Two sealed batteries, each 151 × 65 × 94 mm high and 2.5 kg, stand end to end on a tray in a mobile robot. This part holds the pair down and keeps it from shifting when the robot brakes, tilts or is lifted. From the middle of the pair, on its centre line, the tray has M4 threads at 162.5 mm to each side, and frame posts begin at 177 mm. The terminals lie 22 mm off the centre line, 15.5 and 135.5 mm from the middle, under insulating boots 12 mm wide. A rail passes 9 mm above the outer edge of the batteries. The technician must free the pair with a hex key. Two a year.

One piece should hold both batteries in every direction. I cut it by laser from 1.52 mm 5052 sheet and fold it, which needs no tool of its own and takes up little of the 9 mm above.

A band 25 mm wide runs along the top, goes down both ends and turns out into feet, each with one M4 screw. Only two screws hold 5 kg. The feet end 168 mm from the middle, clear of the posts.

The band alone would let the batteries slide sideways. Over the middle of each battery a cross arm therefore reaches both sides and folds down into a lip that grips about 14.5 mm of the case. Ends and lips leave 1.2 mm of play to each side, so the strap takes 304.4 × 67.4 mm. Such cases are commonly sold to ±1 mm: a pair can be 304 mm long and 66 mm wide, and with 0.2 mm of play the strap would take only 302.4 × 65.4 mm. The height varies alike, from 93 to 95 mm, so the legs carry the band 95 mm above the tray; at 94 mm a tall pair would keep the feet 1 mm off the tray. Rubber strip packs what a smaller pair leaves free, at the ends, at the lips and under the band.

The sheet is bare metal, so it must keep away from the terminals. The band's edge stays 3.5 mm from the boots, or 1.8 mm if a pair only 64 mm wide lies unpacked against one lip, and the cross arms lie midway between them. Unpacked batteries can also turn between their lips, even at 151 × 65 mm: 3.5° carries the terminals, 60 mm from each battery's middle, 3.7 mm sideways, and a boot then rubs on the band. The rubber strip must therefore never be left out.

CAD program (CadQuery, mm):

```python
"""Battery strap. x runs along the pair from its middle, and z = 0 is the top of the batteries, 94 mm above the tray.
FRONT_X, REAR_X, BATTERY_Y and STRAP_SCREWS are in the robot's own coordinates, in which it carries two such pairs."""

import cadquery as cq

PANEL_T = 1.52
CLEAR = {2.5: 2.9, 3: 3.4, 4: 4.5, 5: 5.5}
FRONT_X = -192
REAR_X = 182
MID_X = (FRONT_X + REAR_X) / 2
BATTERY, BATTERY_Y, STRAP_W, STRAP_FOOT, STRAP_LIP = (151, 65, 94), 138, 25, 16, 14  # 12 V 7.5 Ah
STRAP_PLAY, STRAP_RISE = 1.2, 1  # to each side of the pair, and over it: each battery may be 1 mm over its size
SIDES = (-1, 1)

STRAP_SCREWS = [(MID_X + k * (BATTERY[0] + PANEL_T + STRAP_FOOT / 2 + 2), s * BATTERY_Y) for k in SIDES for s in SIDES]

t = PANEL_T
half, side = BATTERY[0] + STRAP_PLAY - t, BATTERY[1] / 2 + STRAP_PLAY - t
leg = BATTERY[2] + STRAP_RISE - 3 * t
foot = STRAP_FOOT - 3
hole = abs(STRAP_SCREWS[0][0] - MID_X)

# half of the strap, from the middle of the pair down to its foot; the feet stand on the tray
strap = (
    cq.Workplane("XZ")
    .moveTo(0, STRAP_RISE)
    .lineTo(half, STRAP_RISE)
    .tangentArcPoint((t, -t))
    .vLine(-leg)
    .tangentArcPoint((2 * t, -2 * t))
    .hLine(foot)
    .vLine(t)
    .hLine(-foot)
    .tangentArcPoint((-t, t))
    .vLine(leg)
    .tangentArcPoint((-2 * t, 2 * t))
    .lineTo(0, STRAP_RISE + t)
    .close()
    .extrude(STRAP_W / 2, both=True)
    .faces("<Z")
    .workplane(origin=(hole, 0, -BATTERY[2]))
    .hole(CLEAR[4])
)

# the arms across the middle of a battery, each with a lip down its side
arms = (
    cq.Workplane("YZ", origin=(BATTERY[0] / 2, 0, 0))
    .moveTo(0, STRAP_RISE)
    .lineTo(side, STRAP_RISE)
    .tangentArcPoint((t, -t))
    .vLine(-STRAP_LIP)
    .hLine(t)
    .vLine(STRAP_LIP)
    .tangentArcPoint((-2 * t, 2 * t))
    .lineTo(0, STRAP_RISE + t)
    .close()
    .extrude(STRAP_W / 2, both=True)
    .mirror("XZ", union=True)
)

result = strap.union(arms).mirror("YZ", union=True).clean()
```
